Design the cover for one side corner of a rail cart, where a crane sling and an operator's hand must both reach through. Distances run from the middle of the cart's side, heights from 50 mm above the floor. It fills the side from a neighbouring cover at 490 mm to an end cover at 1,982 mm, below a channel at 330 mm. A lifting lug needs an opening from 1,200 to 1,400 mm, from 210 mm high up to the channel. A 40 mm emergency button sits at 1,700 mm, 255 mm high, on a box 68 mm square just behind the cover. M6 threads wait at 502, 985, 1,475 and 1,967 mm, 22 mm high, and at 502, 1,100, 1,500 and 1,967 mm, 308 mm high. People may push it with 500 N; 50 a year.

Everything here is an opening in a flat face, so a single 3 mm S235 sheet, laser cut, is enough. It measures 1,490 × 329 mm, with 1 mm left at each joint and under the channel.

The sling opening is open at the top, 200 mm wide, with 15 mm radii at its lower corners, so the cover can be removed without unthreading anything from the lug. A strip 210 mm high remains below it and ties the two halves together.

Round the button I cut a 100 mm square with 12 mm corners. That leaves 30 mm on every side of the 40 mm head for a hand striking it off centre. The 68 mm box also passes through, so its lid can come off with the cover in place. Above the square, 24 mm of sheet remains. Eight 6.6 mm holes match the threads. The strength round the openings still needs a push test.

The model, in CadQuery:

```python
"""Stop skirt."""

import cadquery as cq

RAIL_H = 107
FLOOR = RAIL_H  # height of the floor, level with the rails' heads, above the rails' bed
PLATE = 15  # deck, webs and ribs
DECK_L = 4000
DECK_TOP = FLOOR + 515
UNDER = DECK_TOP - PLATE
OVERHANG = 15
BODY_Y = DECK_L / 2 - OVERHANG
FASCIA_H = 120
SEAM_Z = UNDER - FASCIA_H
SKIRT_T, SKIRT_LOW, SKIRT_GAP = 3, FLOOR + 50, 1  # gap: from a skirt's edge to the line of its seam
SKIRT_H = SEAM_Z - SKIRT_LOW
SIDE_SEAM = 490
SCREW_IN, SCREW_SEAM, SCREW_CORNER = 22, 12, 18  # from the upper and lower edges, from a seam, from a corner
POCKET_Y, POCKET_W, POCKET_H, POCKET_R = 1300, 200, 120, 15
POCKET_SCREW = 200  # either side of a pocket's middle
UPPER_SCREWS = (SIDE_SEAM + SCREW_SEAM, POCKET_Y - POCKET_SCREW)
LOWER_SCREWS = (SIDE_SEAM + SCREW_SEAM, 985, 1475)
WINDOW_R = 12
FRAME_Y = BODY_Y - SKIRT_T
STOP_Y, STOP_Z, STOP_OPENING = -1700, FLOOR + 305, 100  # the emergency button: its place along the cart (minus is toward the front), its height above the rails' bed, and the width of its square opening
CLEAR = {3: 3.4, 4: 4.5, 5: 5.5, 6: 6.6, 8: 9, 10: 11, 12: 13.5, 16: 17.5}


def grid(xs, ys):
    return [(x, y) for x in xs for y in ys]


SCREW_ROWS = (SCREW_IN, SKIRT_H - SCREW_IN)
POCKET_HOLES = grid((*LOWER_SCREWS, BODY_Y - SCREW_CORNER), SCREW_ROWS[:1]) + grid((*UPPER_SCREWS, POCKET_Y + POCKET_SCREW, BODY_Y - SCREW_CORNER), SCREW_ROWS[1:])
SKIRT_TOP = SKIRT_H - SKIRT_GAP


def pocket_skirt():
    start, end = SIDE_SEAM + SKIRT_GAP, FRAME_Y - SKIRT_GAP
    a, b, sill = POCKET_Y - POCKET_W / 2, POCKET_Y + POCKET_W / 2, SKIRT_H - POCKET_H
    pocket = [(b, SKIRT_TOP), (b, sill), (a, sill), (a, SKIRT_TOP)]
    return (
        cq.Workplane("XY", origin=(0, 0, -SKIRT_T / 2))
        .polyline([(start, 0), (end, 0), (end, SKIRT_TOP), *pocket, (start, SKIRT_TOP)])
        .close()
        .extrude(SKIRT_T)
        # the pocket's lower corners
        .edges("|Z")
        .edges("<<Y[1]")
        .fillet(POCKET_R)
        # the corners on the upper and lower edges
        .edges("|Z and (<Y or >Y)")
        .fillet(1)
        .faces(">Z")
        .workplane(origin=(0, 0, 0))
        .pushPoints(POCKET_HOLES)
        .hole(CLEAR[6])
    )


x, y = -STOP_Y, STOP_Z - SKIRT_LOW

window = (
    cq.Workplane("XY", origin=(x, y, -SKIRT_T))
    .rect(STOP_OPENING, STOP_OPENING)
    .extrude(2 * SKIRT_T)
    .edges("|Z")
    .fillet(WINDOW_R)
)

result = pocket_skirt().cut(window)
```
